Behind a toy robot's face plate we need something to hold two eye lenses, their lamps and the circuit board. Measure from the middle of the plate's back face; the plate is ABS, 1.4 mm thick.

- Lenses at (±17.6, 1.2): each has a flange of 18.2 × 25.2 mm, 1.2 thick, lying on the plate's back.
- Lamps stand in the board on the same centres: 3 mm LEDs with 3.8 mm collars, whose fronts belong 3.2 mm back.
- The board, 42 × 28 mm and 1.2 thick, is centred, with its front 6.6 mm back. It has 2.7 mm holes at (±17.5, −10.5) for 2.3 × 6 screws.
- One 2.3 × 8 screw comes through the plate from the front at (0, 18.4).
- The plate has four 5.2 mm holes at x ±10.7 and ±21, y −17.2. They should show as white buttons, slightly proud.

Stay inside 77 × 48 mm. The toy gets dropped. 200,000 a year.

One flat plate can do all of it: trap the lenses in front, carry the board behind and fill the four holes. It is white ABS, since its studs are the buttons, and ABS also bonds with solvent at the face.

The plate is a 72 by 43 mm stadium, 1.4 mm thick, with its front 1.2 mm behind the face plate, which is the thickness of the lens flanges. A boss of the same height at the single screw keeps that gap when the screw is tightened.

The studs are 5.1 mm across and stand 0.3 mm proud. They are hollow from behind, which leaves a 1.2 mm skin and no sink mark. Lamp holes are 3.2 mm, with a raised ring that meets each LED's collar at the right depth.

The board lies on four posts, 4 mm long: two screw bosses at its holes and two thin rests opposite, so two screws are enough.

The model, in build123d:

```python
"""Lamp holder."""

import functools
import math
from build123d import *

THIN = 1.4
RIB = 1.2
DRAFT, LEAD_IN = 0.7, 0.3
PLAY = 0.2
PILOT_D = 1.8
BOSS_D = 4.6
VISOR_FLAT = 14.5
FACE_FRONT = -5.6
FACE_BACK = FACE_FRONT - THIN
EYES = [(-17.6, 1.2), (17.6, 1.2)]
STUD_D, STUD_Y = 5.2, -17.2
STUDS = [(x, STUD_Y) for x in (-21, -10.7, 10.7, 21)]
FACE_SCREW = (0, 18.4)
HOLDER_FRONT = FACE_BACK - RIB
HOLDER_BACK = HOLDER_FRONT - THIN
BOARD_DEPTH = -13.6
BOARD_HOLES = [(-17.5, -10.5), (17.5, -10.5)]
LED_D = 3
Z = Vector(0, 0, 1)


def tan(degrees):
    return math.tan(math.radians(degrees))


def cut(*shapes):
    add(list(shapes), mode=Mode.SUBTRACT)


def peg(root, way, d, length, draft=DRAFT):
    """A boss, peg or core pin: d across at its tip, and wider by the draft toward its root."""
    if not draft:
        return Solid.make_cylinder(d / 2, length, Plane(root, z_dir=way))
    return Solid.make_cone(d / 2 + length * tan(draft), d / 2, length, Plane(root, z_dir=way))


def turned(*outline):
    """A round body about z from the corners of its half section."""
    with BuildPart() as body:
        with BuildSketch(Plane.XZ):
            Polygon(*outline)
        revolve(axis=Axis.Z)
    return body.part


def spigot(root, way, d, length, draft=0.0):
    """A peg, pin or journal with a lead-in at its tip."""
    r = d / 2
    return Plane(root, z_dir=way).location * turned((0, 0), (r + length * tan(draft), 0), (r, length - LEAD_IN), (r - LEAD_IN, length), (0, length))


@functools.cache
def make_lamp_holder():
    """Traps the eye lenses and carries their lamps and the board; only its four studs show.
    Z points to the front, and the middle of the face plate's back lies at (0, 0, -7)."""
    with BuildPart() as holder:
        with BuildSketch(Plane.XY.offset(HOLDER_BACK)):
            SlotOverall(2 * VISOR_FLAT + 2 * 21.5, 2 * 21.5)
        extrude(amount=THIN)
        for x, y in STUDS:
            add(spigot((x, y, HOLDER_FRONT), Z, STUD_D - PLAY / 2, FACE_FRONT + LEAD_IN - HOLDER_FRONT))
            cut(peg((x, y, HOLDER_BACK - 1), Z, STUD_D - 2 * RIB, FACE_FRONT + 0.1 - HOLDER_BACK))
        add([peg((*FACE_SCREW, HOLDER_FRONT), Z, BOSS_D, RIB, 0), peg((*FACE_SCREW, HOLDER_BACK), -Z, BOSS_D, 4.8)])
        cut(peg((*FACE_SCREW, FACE_FRONT), -Z, PILOT_D, 10, 0))
        for x, y in EYES:
            add(peg((x, y, HOLDER_BACK), -Z, LED_D + 2 * RIB, 0.6, 0))
            cut(peg((x, y, FACE_FRONT), -Z, LED_D + PLAY, 8, 0))
        for x, y in BOARD_HOLES:  # a screw boss under one edge of the board, a rest under the other
            add([peg((x, y, HOLDER_BACK), -Z, BOSS_D, HOLDER_BACK - BOARD_DEPTH), peg((x, -y, HOLDER_BACK), -Z, 2.4, HOLDER_BACK - BOARD_DEPTH)])
            cut(peg((x, y, BOARD_DEPTH), Z, PILOT_D, 8, 0))
    return holder.part


result = make_lamp_holder()
```
